A depth camera in the nose of a serving robot looks up at table edges, and this part holds it at its angle. Measure from the midpoint between the tops of two plastic columns, which stand 48 mm apart across the robot with cored holes for 2.9 mm screws. The centre of the camera's back lies 48.6 mm ahead and 10 mm below that point, and the camera faces forward and 37° upward. It is 90 x 25 x 25 mm, weighs 75 g and has two M3 threads in its back, 45 mm apart and 6 mm deep. A plastic roof lies 36.5 mm below the column tops, and under the camera the head of a lidar rises 4 mm through it. Door sills shake it with about 5 g, and the view must not shift. It sits indoors behind a closed shell; 3,000 are needed a year.

Two flat faces at a fixed angle are one bend in a sheet. I use 2 mm galvanised steel, laser-cut so that all four 3.4 mm holes come from one program, and bent by 53° to give the camera its 37°.

The shelf lies on the columns and runs forward to the bend. The leg behind the camera is 25 mm long and ends 13 mm above the lidar. A width of 64 mm takes both hole pairs with metal beside them.

At 5 g the camera pulls with 3.7 N at its middle, 48.6 + 12.5 x cos 37° = 58.6 mm ahead of the columns. As a cantilever of that length the sheet gives 3.7 x 58.6³/(3 x 205,000 x 42.7) = 0.03 mm, so it needs no side flanges. An M3 x 6 screw through 2 mm of sheet enters the camera by 4 mm and can't bottom.

The model, in CadQuery:

```python
"""Camera bracket, in the robot's coordinates: x to its left, y to its rear, z up.

The midpoint between the column tops lies at (0, -158, 219).
"""

import math
import cadquery as cq

CLEAR = {3: 3.4, 4: 4.5, 5: 5.5, 6: 6.6}  # ISO 273 medium
BASE_TOP = 245
SCOOP_Y = -217
SCOOP_TILT = 37
WINDOW_Z = 227
CAMERA_TOWER, CAMERA_SHELF_Z = (24, -158), 219
SHEET_T = 2
DEPTH_CAMERA, DEPTH_HOLES, DEPTH_SETBACK = (90, 25, 25), 45, 5
SIDES = (1, -1)


def tan(degrees):
    return math.tan(math.radians(degrees))


def sin(degrees):
    return math.sin(math.radians(degrees))


def cos(degrees):
    return math.cos(math.radians(degrees))


WINDOW = cq.Plane(
    origin=(0, SCOOP_Y - (BASE_TOP - WINDOW_Z) * tan(SCOOP_TILT), WINDOW_Z),
    xDir=(1, 0, 0),
    normal=(0, -cos(SCOOP_TILT), sin(SCOOP_TILT)),
)
DEPTH_SEAT = cq.Workplane(WINDOW).workplane(offset=-DEPTH_SETBACK - DEPTH_CAMERA[2])

top, tip = CAMERA_SHELF_Z + SHEET_T, DEPTH_SEAT.plane.toWorldCoords((0, -10, 0))
knee = tip.y + (top - tip.z) * tan(SCOOP_TILT)
inner_knee = knee + SHEET_T * tan((90 - SCOOP_TILT) / 2)
rear = CAMERA_TOWER[1] + 9

bracket = (
    cq.Workplane("YZ")
    .polyline([
        (rear, top),
        (knee, top),
        (tip.y, tip.z),
        (tip.y + SHEET_T * cos(SCOOP_TILT), tip.z - SHEET_T * sin(SCOOP_TILT)),
        (inner_knee, CAMERA_SHELF_Z),
        (rear, CAMERA_SHELF_Z),
    ])
    .close()
    .extrude(CAMERA_TOWER[0] + 8, both=True)
)

# bent to an inside radius of one thickness
bracket = bracket.edges(cq.selectors.NearestToPointSelector((0, knee, top))).fillet(2 * SHEET_T)
bracket = bracket.edges(cq.selectors.NearestToPointSelector((0, inner_knee, CAMERA_SHELF_Z))).fillet(SHEET_T)

bracket = (
    bracket
    .copyWorkplane(cq.Workplane("XY", origin=(0, 0, top)))
    .pushPoints([(s * CAMERA_TOWER[0], CAMERA_TOWER[1]) for s in SIDES])
    .hole(CLEAR[3], 2 * SHEET_T)
    .copyWorkplane(DEPTH_SEAT)
    .pushPoints([(s * DEPTH_HOLES / 2, 0) for s in SIDES])
    .hole(CLEAR[3], 2 * SHEET_T)
)

result = bracket
```
